A child's toy has a button cell that must be out of reach without a tool. This door closes its bay, on the side facing the table.

Interfaces in mm, x from the centreline, y from the tail, z toward the table:

- Seat at z 3.4, from the tail to y 17.6. The housing round it is a dome 11.2 wide and 6.2 high.
- At the front, a lintel from y 17.7 to 18.7 with a slot under it, 5.8 wide, up to z 4.7.
- At y 4, a screw boss 4 wide and 3.6 long, top at z 3.4.
- Screw: head 3 in diameter, 1.2 high; waist 1.2 x 4.6; then a 1.7 thread, which leaves its pilot after rising 3.3. It must stay on the door.
- Cell: 5.4 thick, 11.6 diameter, centre y 11.7, reaching z 5.0. Keep it upright.
- Table at z 8.6, to be cleared by 1.5.
- The toy vibrates at 167 Hz and gets dropped.

Make 300,000 a year.

With a single screw at the tail, the front edge needs its own hold. A tongue 5.6 mm wide and 1.2 mm thick reaches y 19.1, right under the lintel. A lug 0.6 mm deep sits just ahead of the boss, so the shut door cannot slide back and free the tongue. The front face leans 6° so that the door can swing in.

The screw's head sits in a 3.3 mm well with a 0.9 mm floor. The thread is forced once through a 1.5 mm hole and then cannot fall back out. The waist leaves 4.6 − 0.9 = 3.7 mm of float, more than the 3.3 mm that frees the thread.

It is clear ABS, injection moulded with a 1 mm wall, which leaves 0.2 mm over the cell at the middle. Three pairs of inner ribs stand 0.2 mm off the cell's faces. A panel over the cell is raised 0.15 mm, to z 6.35, well clear of the table.

CAD program (FreeCAD, mm):

```python
"""Battery door. Battery door, which swings in over its tongue: a sunk screw and a lug behind, a raised panel over the cell and ribs beside it."""

import math

import FreeCAD as App
import Part
from FreeCAD import Vector

WALL = 1  # of belly and door
RIB, ROOT_R = 1, 0.25  # ribs, and the radius at their roots
PLAY = 0.1  # a side, between mouldings and round what they hold
DRAFT = 1
SHUT_DRAFT = 3  # where the mould's halves slide on each other
CAPSULE = ((0, 0.9), (2, 1.1), (3.7, 1.8), (4.8, 3.1), (5.4, 5.2), (5.6, 9), (5.6, 15), (5.45, 21), (5.15, 27), (4.9, 33), (4.75, 37.6), (4.35, 40), (3.3, 41.5), (1.7, 42.15), (0, 42.3))
BELLY_H = 6.2
BELLY_CROWN = (BELLY_H, 0.3, 7, 9, 0.025, 0.8)
SEAM = 3.4  # the door's seat
DOOR_Y = 17.6  # the door's front edge
DOOR_LEAN = 6  # degrees: the front face leans back, so that the seam opens toward the top
TONGUE_W, TONGUE_L, TONGUE_T = 5.6, 1.5, 1.2  # it lies under the whole lintel, 1.05 deep
LUG_W, LUG_H, LUG_DRAFT = 2.4, 0.6, 10  # hooks ahead of the screw boss, so that the shut door cannot slide back
PANEL_W, PANEL_L, PANEL_R, PANEL_Y = 4.6, 4.3, 1.2, 11.3
RELIEF = 0.15  # of the door's raised panel and sunk arch
SCREW_Y = 4
WELL_D, WELL_FLOOR, RING_D = 3.3, 0.9, 5.2  # the screw's well in the door, and the arch round it, which opens toward the tail
SCREW_HOLE = 1.5  # the thread is driven through it once, and then keeps the screw in the door
BOSS_L = 3.6
LEAD_IN = 0.3
GUIDE_PITCH = 3.4  # three pairs of ribs, in the door and in the belly, keep the cell upright
CELL_H = 5.4
CELL_Y = 11.7
FAR = 60  # beyond every piece
DOME_STEPS = 14


def slope(degrees):
    return math.tan(math.radians(degrees))


def spline(points, run):
    """A closed, smooth curve through the points, which it passes at the parameters in run."""
    curve = Part.BSplineCurve()
    curve.interpolate(Points=points, PeriodicFlag=True, Parameters=run)
    return curve


def outline(half, z, inset=0, width=1, tail=0, nose=0):
    """A smooth, symmetric wire at height z: the outline moved in by inset, narrowed to a share of its width, and drawn in at both ends."""
    ring = [Vector(x, y, 0) for x, y in (*half, *((-x, y) for x, y in half[-2:0:-1]))]
    run = [0.0]
    for a, b in zip(ring, ring[1:] + ring[:1]):
        run.append(run[-1] + (b - a).Length)
    rim = spline(ring, run).toShape()
    ring = [p + Vector(0, 0, inset).cross(rim.tangentAt(u)) for p, u in zip(ring, run)]
    first, last = half[0][1] + inset, half[-1][1] - inset
    stretch = 1 - (tail + nose) / (last - first)
    points = [Vector(p.x * width, first + tail + (p.y - first) * stretch, z) for p in ring]
    curve = spline(points, run)
    curve.setOrigin(len(half))  # it starts and ends at the nose, clear of the door
    return Part.Wire([curve.toShape()])


def dome(half, crown, wall=0):
    """A dome on an outline, lofted through sections that follow its crown; with wall, the room inside it."""
    height, flat, tail, nose, lean, full = crown
    profile = Part.BezierCurve()
    profile.setPoles([Vector(0, 0, 0), Vector(lean, full, 0), Vector(1 - full, 0.985, 0), Vector(1, 1, 0)])
    rows = profile.toShape().discretize(Number=DOME_STEPS + 1)
    sections = [outline(half, row.y * (height - wall), wall, 1 - row.x * (1 - flat), row.x * tail, row.x * nose) for row in rows]
    return Part.makeLoft(sections, True, False, False, 8)


def capsule(wall=0):
    return dome(CAPSULE, BELLY_CROWN, wall)


def prism(half_width, points):
    """A profile of (y, z) points, extruded to both sides of the middle."""
    corners = [Vector(-half_width, y, z) for y, z in points]
    return Part.Face(Part.makePolygon(corners + corners[:1])).extrude(Vector(2 * half_width, 0, 0))


def door_blank(wall=0):
    """The part of the capsule above the seat and behind the door's front edge."""
    front = DOOR_Y - PLAY - wall
    profile = [(-FAR, SEAM), (front, SEAM), (front - BELLY_H * slope(DOOR_LEAN), SEAM + BELLY_H), (-FAR, SEAM + BELLY_H)]
    blank = prism(FAR, profile).common(capsule(wall)).Solids[0]
    if wall == WALL:
        front_face = max(blank.Faces, key=lambda f: f.CenterOfMass.y)
        blank = blank.makeFillet(ROOT_R, [e for e in front_face.Edges if e.CenterOfMass.z > SEAM + PLAY])
    return blank


def rectangle(x, y, z, width, length):
    """A wire centred on x and y."""
    w, l = width / 2, length / 2
    corners = [Vector(x - w, y - l, z), Vector(x + w, y - l, z), Vector(x + w, y + l, z), Vector(x - w, y + l, z)]
    return Part.makePolygon(corners + corners[:1])


def panel_outline(grow, z):
    """The panel's rounded rectangle, moved out by grow."""
    radius = PANEL_R + grow
    w, l = PANEL_W / 2 - PANEL_R, PANEL_L / 2 - PANEL_R
    arcs = []
    for k, (x, y) in enumerate(((w, l), (-w, l), (-w, -l), (w, -l))):
        angles = [math.radians(90 * k + a) for a in (0, 45, 90)]
        arcs.append([Vector(x + radius * math.cos(a), PANEL_Y + y + radius * math.sin(a), z) for a in angles])
    edges = []
    for arc, following in zip(arcs, arcs[1:] + arcs[:1]):
        edges.append(Part.Arc(*arc).toShape())
        edges.append(Part.LineSegment(arc[2], following[0]).toShape())
    return Part.Wire(edges)


def arch(half_width, back, radius, z):
    """A wire with an arc about the screw in front, and a straight back and sides."""
    side = SCREW_Y + math.sqrt(radius ** 2 - half_width ** 2)
    right, left = Vector(half_width, side, z), Vector(-half_width, side, z)
    lines = Part.makePolygon([left, Vector(-half_width, back, z), Vector(half_width, back, z), right])
    return Part.Wire([*lines.Edges, Part.Arc(right, Vector(0, SCREW_Y + radius, z), left).toShape()])


grow = BELLY_H * slope(DRAFT)  # a side, over the height of the drafted pieces

# the screw's boss and the ribs
boss = Part.makeCone(RING_D / 2, RING_D / 2 + grow, BELLY_H, Vector(0, SCREW_Y, SEAM))
boss.rotate(Vector(0, SCREW_Y, 0), Vector(0, 0, 1), -90)  # the cone's seam lies within the tail's wall
ribs = [boss]
for x in (-CELL_H - 2 * PLAY, CELL_H + 2 * PLAY):
    for y in (CELL_Y - GUIDE_PITCH, CELL_Y, CELL_Y + GUIDE_PITCH):
        low = rectangle(x, y, SEAM, CELL_H, RIB)
        high = rectangle(x, y, SEAM + BELLY_H, CELL_H + 2 * grow, RIB + 2 * grow)
        ribs.append(Part.makeLoft([low, high], True, True))

# the room in the door, less boss and ribs, and rounded at their roots
room = door_blank(WALL)
hollow = room.cut(ribs).Solids[0]
skins = [Part.makeCompound([shell for rib in ribs for shell in rib.Shells]), Part.makeCompound(room.Shells)]
roots = []
for edge in hollow.Edges:
    middle = edge.valueAt((edge.FirstParameter + edge.LastParameter) / 2)
    if middle.z > SEAM + 0.01 and all(Part.Vertex(middle).distToShape(skin)[0] < 0.01 for skin in skins):
        roots.append(edge)
hollow = hollow.makeFillet(ROOT_R, roots)

# the sunk arch
floor = SEAM + WELL_FLOOR + RELIEF
low = arch(RING_D / 2, 0, RING_D / 2, floor)
high = arch(RING_D / 2 + grow, 0, RING_D / 2 + grow, floor + BELLY_H)
relief = Part.makeLoft([low, high], True, True).cut(capsule(RELIEF))

# the blank with its tongue
root, tip, top = DOOR_Y - RIB / 2, DOOR_Y + TONGUE_L, SEAM + TONGUE_T
tongue = prism(TONGUE_W / 2, [(root, SEAM), (tip, SEAM), (tip - PLAY / 2, top - LEAD_IN), (tip - LEAD_IN, top), (root, top)])
door = door_blank().fuse(tongue).removeSplitter().Solids[0]
corner = Vector(0, DOOR_Y - PLAY - TONGUE_T * slope(DOOR_LEAN), top)
door = door.makeFillet(ROOT_R, [e for e in door.Edges if (e.CenterOfMass - corner).Length < 0.01])

# the raised panel
low = panel_outline(WALL / 2 * slope(SHUT_DRAFT), BELLY_H + RELIEF - WALL / 2)
high = panel_outline(0, BELLY_H + RELIEF)
door = door.fuse(Part.makeLoft([low, high], True, True)).cut(hollow)

# the lug
shrink = LUG_H * slope(LUG_DRAFT)
back = SCREW_Y + BOSS_L / 2 + PLAY
low = arch(LUG_W / 2 - shrink, back + shrink, RING_D / 2 - shrink, SEAM - LUG_H)
high = arch(LUG_W / 2, back, RING_D / 2, SEAM)
door = door.fuse(Part.makeLoft([low, high], True, True))

# the screw's well and hole
well = Part.makeCone(WELL_D / 2, WELL_D / 2 + grow, BELLY_H, Vector(0, SCREW_Y, SEAM + WELL_FLOOR))
hole = Part.makeCylinder(SCREW_HOLE / 2, FAR, Vector(0, SCREW_Y, -FAR / 2))
door = door.cut(well).cut(hole).cut(relief)

result = door
Part.show(result)
```
